- Braces a tricycle's battery carrier fore and aft against the seat tube.
- Datum: centre of the seat tube's top end.
- Seat tube: steel, 38.1 mm diameter, leaning back at 72 degrees from level. Measured down its axis from the top, the first 41 mm are turned down for a clamp, and a slit in the rear side ends at 36.6 mm. Nothing may be joined to either.
- Battery tray: flat steel underside 41.7 mm below the datum; its front edge is 139 mm behind it.
- Load: 4 kg of battery and dock at 5 g, 200 N along the brace.
- Outdoors.
- Quantity: 300 a year.

A straight, level bar under the tray would have its upper edge about 38 mm down the back of the seat tube, on the clamp's turned part and just below the slit. The brace therefore has to drop on its way forward.

I use solid S355 round bar, 9.525 mm, with a single bend of 7.6 degrees. From the seat tube's axis it rises 20 mm over 150 mm, then runs level for 56 mm. Its upper edge at the tube sits about 55 mm down, 14 mm clear of the turned part. The level end laps 46 mm under the tray, enough for a weld along each side.

The 20 mm offset turns the 200 N into 4 N m of bending, or about 47 MPa on 85 mm³, so the bend costs little strength. The front end is coped to the 38.1 mm tube at its 72 degree slope, so the weld has no gap to bridge. It is powder coated with the frame.

The part in CadQuery (millimetres):

```python
"""Rack strut.

The origin is on the seat tube's axis, 69.9 mm down it from the centre of
the tube's top end; x points rearward and z up.
"""

from math import atan2, cos, radians, sin, tan
import cadquery as cq

REACH = 60
SEAT_D = 38.1
SEAT_ANGLE = 72
RACK_D = 9.525
RACK_R = 35
STRUT_DROP = 20
STRUT_KNEE = cq.Vector(150, 0, STRUT_DROP)
STRUT_WAY = STRUT_KNEE.normalized()
STRUT_START = STRUT_WAY * 15
STRUT_END = STRUT_KNEE + cq.Vector(56, 0, 0)

# The bend starts and ends this far from the knee
setback = RACK_R * tan(atan2(STRUT_KNEE.z, STRUT_KNEE.x) / 2)
bend_start = STRUT_KNEE - STRUT_WAY * setback
bend_end = STRUT_KNEE + cq.Vector(setback, 0, 0)

path = (
    cq.Workplane("XZ")
    .moveTo(STRUT_START.x, STRUT_START.z)
    .lineTo(bend_start.x, bend_start.z)
    .tangentArcPoint((bend_end.x, bend_end.z), relative=False)
    .lineTo(STRUT_END.x, STRUT_END.z)
    .wire()
)

seat_tube = (
    cq.Workplane(
        cq.Plane(
            origin=(0, 0, 0),
            xDir=(0, 1, 0),
            normal=(cos(radians(SEAT_ANGLE)), 0, sin(radians(SEAT_ANGLE))),
        )
    )
    .circle(SEAT_D / 2)
    .extrude(REACH, both=True)
)

result = (
    cq.Workplane(cq.Plane(origin=STRUT_START, xDir=(0, 1, 0), normal=STRUT_WAY))
    .circle(RACK_D / 2)
    .sweep(path)
    .cut(seat_tube)
)
```
